Breaker trucks roll into our switchgear on two rails. Design the left one; 1,200 a year. Lengths run back from the frame's front, heights up from the deck it stands on, widths from the bay's centre.

- Wheels: 50 mm, outer faces at 326. Axles at 100 and 420, 200 further in service. The truck mustn't tip.
- Deck pegs: 10 mm, at width 275, lengths 60 and 600.
- Crossbeam: length 8 to 48, height 15 to 85, reaching out to 315. Its latch nose, 24 × 6 mm, is centred at length 28, height 30, and takes half of 900 N racking force. The beam is fitted from above with its latches out.
- Shutter lever: pivots on an M8×1 screw at length 365, height 180. Its underside must rest at length 410, height 153.
- Two M12×1 switches sense the rear wheel, at height 40, lengths 420 and 620.

Wheels that must neither climb nor tip call for a channel. Its web stands 1 mm outside them, and its upper flange leaves them 1.5 mm of lift. It is laser cut and folded from 3 mm galvanised steel, which needs no coating afterwards. Two holes of 10.2 mm drop over the deck's pegs and place it for welding.

An ear grows out of the web for the shutter lever, with a tab bent inward on which the lever rests. The flange is interrupted there, from 325 to 405. Between test and service the front axle gets no further than 300 and the rear one starts at 420, so the top of a wheel never comes under the gap.

The flange is also missing over the first 60 mm, where the crossbeam is wider than the space between flanges. The latch notch is open at the top, so the beam can be lowered in. Racking presses 450 N on 6 × 3 mm of its edge: 25 MPa.

Fine threads get three turns in the sheet. A tab at the rear stands 1 mm behind the wheel's last position, as a back-up stop.

CAD program (FreeCAD, mm):

```python
"""Left rail. Z starts on the floor, 785 under the deck; the rail is drawn on the right and mirrored at the end."""

import FreeCAD as App
import Part
from FreeCAD import Vector
from math import cos, dist, radians, sin, tan

TRUCK_T = 3
PEG = (10, 1.5)
DECK_Z = 785
STROKE = 200
RAIL_X, WHEEL_D, WHEEL_YS, WHEEL_PLAY = 330, 50, (100, 420), (1, 1.5)  # play to each side, and upward; the truck's main contacts float by 3, so they allow it
WHEEL_Z = DECK_Z + TRUCK_T + WHEEL_D / 2
RAIL_TOP = WHEEL_Z + WHEEL_D / 2 + WHEEL_PLAY[1] + TRUCK_T
RAIL_END = WHEEL_YS[1] + STROKE + WHEEL_D / 2 + 1  # 1 behind the rear wheel in service; the racking drive stops the truck first
CHASSIS_FRONT = 60
BEAM_FRONT = 8
BEAM_BACK = 48
LATCH_Z = 815
BEAM_Y = (BEAM_FRONT + BEAM_BACK) / 2
BEAM_Z = LATCH_Z + 20
LEVER_PIVOT = (365, 965)
LEVER_HALF = 15
LEVER_SWING = 14.5
LEVER_STOP = 45
POSITIONS = {name: (WHEEL_YS[1] + travel, WHEEL_Z + 12) for name, travel in (("RACKOUT", 0), ("RACKIN", STROKE))}  # switches that sense the left rear wheel
RAIL_PEGS = [(275, 60), (275, 600)]


def outline(points):
    """A polygon; a third number rounds that corner."""
    corners = []
    for before, p, after in zip([points[-1], *points[:-1]], points, [*points[1:], points[0]]):
        corner = Vector(p[0], p[1], 0)
        if len(p) == 2:
            corners.append((corner,))
            continue
        radius = p[2]
        back = (Vector(before[0], before[1], 0) - corner).normalize()
        ahead = (Vector(after[0], after[1], 0) - corner).normalize()
        half = back.getAngle(ahead) / 2
        first = corner + back * (radius / tan(half))
        last = corner + ahead * (radius / tan(half))
        middle = corner + (back + ahead).normalize() * (radius / sin(half) - radius)
        corners.append((first, middle, last))
    edges = []
    for a, b in zip(corners, [*corners[1:], corners[0]]):
        if len(a) == 3:
            edges.append(Part.Arc(*a).toShape())
        edges.append(Part.LineSegment(a[-1], b[0]).toShape())
    return Part.Face(Part.Wire(edges))


def prism(axis, start, end, points):
    """Extrudes an outline along an axis, from start to end."""
    low, high = sorted((start, end))
    solid = outline(points).extrude(Vector(0, 0, high - low))
    base, turn = {
        "X": (Vector(low, 0, 0), App.Rotation(Vector(1, 1, 1), 120)),
        "Y": (Vector(0, high, 0), App.Rotation(Vector(1, 0, 0), 90)),
        "Z": (Vector(0, 0, low), App.Rotation()),
    }[axis]
    return solid.transformed(App.Placement(base, turn).toMatrix())


def fold(axis, start, end, path, t):
    """Folded sheet: the path is one of its faces, the metal lies to the left, the inside radius is one thickness."""
    ways = [((b[0] - a[0]) / dist(a, b), (b[1] - a[1]) / dist(a, b)) for a, b in zip(path, path[1:])]
    near, far = [], []
    for point, a, b in zip(path, [ways[0], *ways], [*ways, ways[-1]]):
        turn, mitre = a[0] * b[1] - a[1] * b[0], t / (1 + a[0] * b[0] + a[1] * b[1])
        radii = [(), ()] if a is b else [(2 * t,), (t,)] if turn > 0 else [(t,), (2 * t,)]
        near.append((*point, *radii[0]))
        far.append((point[0] - (a[1] + b[1]) * mitre, point[1] + (a[0] + b[0]) * mitre, *radii[1]))
    return prism(axis, start, end, near + far[::-1])


def block(xs, ys, zs):
    return Part.makeBox(xs[1] - xs[0], ys[1] - ys[0], zs[1] - zs[0], Vector(xs[0], ys[0], zs[0]))


web, (pivot_y, pivot_z) = RAIL_X - TRUCK_T, LEVER_PIVOT
stop = pivot_z - (LEVER_HALF / cos(radians(LEVER_SWING)) + LEVER_STOP * tan(radians(LEVER_SWING)))
root, top = RAIL_TOP - 8, max(pivot_z, stop) + 18
front = (pivot_y - 36, root)

part = fold("Y", 4, RAIL_END - 8, [(255, DECK_Z), (RAIL_X, DECK_Z), (RAIL_X, RAIL_TOP), (300, RAIL_TOP)], TRUCK_T)
for ys in ((0, CHASSIS_FRONT), (front[0] - 4, pivot_y + 40)):
    part = part.cut(block((295, RAIL_X), ys, (root, RAIL_TOP)))
part = part.multiFuse([
    prism("X", web, RAIL_X, [(pivot_y + 36, root), (pivot_y + 36, top), (pivot_y - 18, top, 10), front]),
    fold("Z", stop, stop - 18, [(RAIL_X, pivot_y + 30), (RAIL_X, pivot_y + LEVER_STOP), (RAIL_X - 18, pivot_y + LEVER_STOP)], TRUCK_T),
    fold("X", 296, 321, [(RAIL_END - 20, DECK_Z), (RAIL_END + TRUCK_T, DECK_Z), (RAIL_END + TRUCK_T, WHEEL_Z + 12)], TRUCK_T),  # back-up stop
]).removeSplitter()

part = part.cut(Part.makeCylinder(8 / 2, TRUCK_T, Vector(web, pivot_y, pivot_z), Vector(1, 0, 0)))
for x, y in RAIL_PEGS:
    part = part.cut(Part.makeCylinder((PEG[0] + 0.2) / 2, TRUCK_T, Vector(x, y, DECK_Z)))
part = part.cut(block((web, RAIL_X), (BEAM_Y - 12.2, BEAM_Y + 12.2), (BEAM_Z - 23.2, BEAM_Z + 23.2)))  # notch for the beam's latch
for y, z in POSITIONS.values():
    part = part.cut(Part.makeCylinder(12 / 2, TRUCK_T, Vector(web, y, z), Vector(1, 0, 0)))

result = part.removeSplitter().mirror(Vector(0, 0, 0), Vector(1, 0, 0))
Part.show(result)
```
